Hand pliers for sewing pierce cloth with a hardened cone that enters a hollow tool. Design the hollow tool; it must give both 3 mm and 4 mm holes without a second loose piece.

Each tool seats on a face 10 mm across. With the jaws closed the two seats are 11.2 mm apart. Measured from its own seat, the cone is 3 mm in diameter at 4.8 mm and 4 mm at 3.8 mm, and the jaws must close to the same place on either size.

The holder takes a 5.0 mm stem through a hole 5.6 mm deep, with a 0.4 mm bevel at its mouth, and grips it from 4.2 mm down. The jaw is open behind, so offcuts can leave that way. The user pulls the tool out by its front.

Closing force reaches 1,140 N. Expect 100,000 a year.

One reversible piece gives both sizes: a 5 mm tube on each side of a 10 mm flange, with the idle tube as the stem. The flange is 1.4 mm thick. The 3 mm rim must stand 11.2 − 4.8 = 6.4 mm from the seat, so its tube is 5 mm long; the 4 mm rim must stand at 7.4 mm, so its tube is 6 mm.

The 3 mm bore is only 2 mm long and then widens to 4 mm, so its discs drop out behind. Discs from the 4 mm mouth cannot pass and must be pushed back with a pin.

The 3 mm rim is bevelled to a 0.4 mm land, which gathers the force. The 4 mm rim has a wall of just 0.5 mm, so its bevel is only 0.1 mm; the cone wedges it outward, and it needs an overload test. The shorter tube, as a stem, has only 0.5 mm of full diameter in the grip.

O1 steel is turned, drilled, hardened, ground on tubes and rims, and oiled.

The part in OpenSCAD (millimetres):

```openscad
// Hollow die.

$fn = 96;

flange_d = 10;
flange_t = 1.4;
tool_edge = 0.2;
tool_root = 0.5;
stem_d = 5;  // the die is reversible: either of its tubes is a stem
tube_l = 5;
bore_d = 3;
rim_land = 0.4;  // the cutting rim of the die
rim_bevel = 0.3;
bore_l = 2;  // behind this length the bore widens, and the cut discs drop out through the jaw
drill_point = 140;
wide_d = 4;  // the second mouth of the die, whose discs are pushed back out of it by a pin through the small bore
wide_bevel = 0.1;  // small, so that this thin rim keeps its wall where the cone wedges it open
cone_d = 6.4;
cone_tip_d = 2;
cone_h = 4.4;

function seat(d) = cone_h * (cone_d - d) / (cone_d - cone_tip_d);

cone_seat = seat(bore_d);
wide_seat = seat(wide_d);
wide_l = tube_l + cone_seat - wide_seat;  // so the jaws close alike on both mouths

r = stem_d / 2;
bore = bore_d / 2;
wide = wide_d / 2;
top = flange_t + tube_l;
flange = flange_d / 2;
e = tool_edge;
relief = top - bore_l;

// points of an arc about c, from angle a to angle b
function arc(c, radius, a, b, n = $fn / 4) =
    [for (i = [0:n]) let (t = a + (b - a) * i / n) c + radius * [cos(t), sin(t)]];

module hollow_die() {
    rotate_extrude()
        polygon(concat(
            // the wide tube
            [
                [wide, -wide_l],
                [r - wide_bevel, -wide_l],
                [r, wide_bevel - wide_l]
            ],
            arc([r + tool_root, -tool_root], tool_root, 180, 90),
            // the flange
            [
                [flange - e, 0],
                [flange, e],
                [flange, flange_t - e],
                [flange - e, flange_t]
            ],
            arc([r + tool_root, flange_t + tool_root], tool_root, 270, 180),
            // the cutting tube and its bore
            [
                [r, top - rim_bevel],
                [bore + rim_land, top],
                [bore, top],
                [bore, relief],
                [wide, relief - (wide - bore) / tan(drill_point / 2)]
            ]
        ));
}

hollow_die();
```
